Three slides of a machine each carry a target past inductive limit and home switches. One target should suit all three.

- The switches sense steel, and the gap to their face must be 2 mm.
- Measured from the slide's mounting face, the sensing ends lie 45 to 51 mm away.
- Each slide has two M3 threads, 8 mm apart in a line square to the switch face. On two slides they lie 16.5 and 24.5 mm from that face, on the switch's own side of the gap. On the third they lie 22 and 30 mm away, beyond the gap.
- After tripping a limit, a slide may run on for 20 mm, and the switch must stay covered.
- Dry air, no load except quick starts and stops. 450 a year.

An angle of 1.5 mm DC01 answers all three places: steel for the switch, one bend, and zinc plating against rust.

The width along the travel is 24 mm. The leading edge trips the switch, and after 20 mm of overrun 4 mm still cover it, so the control can't take the slide for being back in range.

The blade is 63 mm long. Even with the sheet's thickness taken off, it reaches 61.5 mm from the mounting face, 10.5 mm past the farthest sensing end.

The two 3.4 mm holes lie 20 and 28 mm from the blade's outer face. With the foot turned towards the switch, the inner face stands 2 mm off; turned away, the outer face does. So the same piece fits both patterns. The foot is 33 mm long, which leaves metal beyond the second hole.

The model, in build123d:

```python
"""Sensor flag."""

import math
from build123d import *

SHEET, BEND_R = 1.5, 1.5
FLAG_HOLES = (20, 28)
FLAG_FOOT = 33
FLAG_BLADE = 63
FLAG_W = 24
METRIC = {3: (0.5, 3.4, 6.5, 3.5, 5.5, 2.5), 4: (0.7, 4.5, 8, 4.5, 7, 3), 5: (0.8, 5.5, 10, 5.5, 8.5, 4),
          6: (1, 6.6, 11, 6.5, 10, 5), 8: (1.25, 9, 15, 8.5, 13, 6), 10: (1.5, 11, 18, 10.5, 16, 8)}
UP = (0, 0, 1)
UNDER_TOP = (Align.CENTER, Align.CENTER, Align.MAX)


def facing(points, way):
    return [Plane(point, z_dir=way).location for point in points]


def drill(points, way, d, depth):
    """Holes into the face that looks along way."""
    with Locations(*facing(points, way)):
        Cylinder(d / 2, depth, align=UNDER_TOP, mode=Mode.SUBTRACT)


def blend(before, corner, after, radius):
    """Start, middle and end of the arc that rounds a corner."""
    u, v = (before - corner).normalized(), (after - corner).normalized()
    half = math.radians(u.get_angle(v)) / 2
    leg = radius / math.tan(half)
    return corner + u * leg, corner + (u + v).normalized() * (radius / math.sin(half) - radius), corner + v * leg


def outline(corners, mode=Mode.ADD):
    """A face from corners (x, y) or (x, y, radius)."""
    points = [Vector(c[0], c[1]) for c in corners]
    arcs = [blend(points[k - 1], p, points[(k + 1) % len(points)], c[2]) if c[2:] else (p, None, p) for k, (p, c) in enumerate(zip(points, corners))]
    edges = []
    for arc, following in zip(arcs, arcs[1:] + arcs[:1]):
        if arc[1] is not None:
            edges.append(Edge.make_three_point_arc(*arc))
        if (following[0] - arc[2]).length > 1e-6:
            edges.append(Edge.make_line(arc[2], following[0]))
    face = Face(Wire(edges))
    add(face if face.normal_at().Z > 0 else -face, mode=mode)


def folded(path, t, radius):
    """The section of a sheet with square bends; the metal lies left of the path. A third number is a bend's own inner radius."""
    points = [Vector(p[0], p[1]) for p in path]
    lefts = [Vector(a.Y - b.Y, b.X - a.X).normalized() * t for a, b in zip(points, points[1:])]
    near, far = [path[0]], [tuple(points[0] + lefts[0])[:2]]
    for k in range(1, len(path) - 1):
        r = path[k][2] if path[k][2:] else radius
        turns_left = lefts[k - 1].cross(lefts[k]).Z > 0
        inner = points[k] + lefts[k - 1] + lefts[k]
        near.append((*path[k][:2], r + t if turns_left else r))
        far.append((inner.X, inner.Y, r if turns_left else r + t))
    outline([*near, path[-1], tuple(points[-1] + lefts[-1])[:2], *far[::-1]])


with BuildPart() as p:
    with BuildSketch(Plane.XZ):
        folded([(FLAG_FOOT, 0), (0, 0), (0, -FLAG_BLADE)], SHEET, BEND_R)
    extrude(amount=FLAG_W / 2, both=True)
    drill([(x, 0, 0) for x in FLAG_HOLES], UP, METRIC[3][1], SHEET)

result = p.part
```
